Each landing leg of a drone hangs from a short boom that plugs into a sleeve on the hub and comes off for transport. Design the boom.

All positions are from its inner end:
- Sleeve: octagonal bore 32.1 wide × 50.1 high, corners cut 6 × 6, 66 deep. Its cutter is set to each lot of tube, for 0.05 clearance a side.
- An upright M6 stud through sleeve and boom at 45.
- The leg unit is held by two clamps around the boom, centred at 93 and 155; the outer one ends at 162.
- A connector carrier is glued into the inner end and made to suit the bore. Its leads leave downward at 74 through a grommet for a 12 mm hole.
- Hard landing: 420 N upward, acting 260 out.
- Used outdoors in dry weather; 120 a year.

Sleeve and clamps fix the outside, so the wall and the alloy are what I choose. In plain bending the weakest section is at the 12 mm lead hole, which lies just outside the sleeve in the bottom wall. The moment there is 420 N × 0.186 m = 78 N m. With a 1.1 mm wall and the hole taken out, the section modulus is about 1,600 mm³, which gives 49 MPa. That is low for 6063-T6. The sleeve's mouth also presses on the thin wall: I estimate about 150 MPa there, to be load-tested, and a landing on one leg alone, with double the load, could dent it.

The boom is therefore a 162 mm length sawn from octagonal tube, ending flush with the outer clamp. A jig guides the drill for the 6.6 mm stud holes, top and bottom, and for the lead hole, which goes through the lower wall only. The upper wall stays whole at that section. Anodising protects the faces that slide in the sleeve.

The model, in CadQuery:

```python
"""Leg boom. It lies along x, measured from the drone's centre, so its inner end is at x = 210; z is up."""

import math
import cadquery as cq

CLEAR = {3: 3.4, 4: 4.5, 5: 5.5, 6: 6.6}  # ISO 273 medium
HUB_BOOM_REACH = 205
TUBE_W, TUBE_H, TUBE_FACET, TUBE_R, TUBE_WALL = 32, 50, 6, 4.2, 1.1
SLEEVE_COLLAR, SLEEVE_STUD = 5, 255
BOOM_END, BOOM_LEAD = 372, 284
SLEEVE_FLOOR = HUB_BOOM_REACH + SLEEVE_COLLAR


def octagon(start, end, grow=0):
    """A bar of the boom's section, grown or shrunk all round."""
    w, h, facet = TUBE_W / 2 + grow, TUBE_H / 2 + grow, TUBE_FACET + grow * (2 - math.sqrt(2))
    right = [(w - facet, -h), (w, facet - h), (w, h - facet), (w - facet, h)]
    return (
        cq.Workplane("YZ", origin=(start, 0, 0))
        .polyline(right + [(-y, z) for y, z in right[::-1]])
        .close()
        .extrude(end - start)
        .edges("|X")
        .fillet(TUBE_R + grow)
    )


def arm_tube(start, end):
    return octagon(start, end).cut(octagon(start, end, -TUBE_WALL))


def drill(x, d, depth):
    return cq.Workplane("XY", origin=(x, 0, -TUBE_H / 2)).circle(d / 2).extrude(depth)


result = (
    arm_tube(SLEEVE_FLOOR, BOOM_END)
    .cut(drill(SLEEVE_STUD, CLEAR[6], TUBE_H))
    .cut(drill(BOOM_LEAD, 12, TUBE_WALL))
)
```
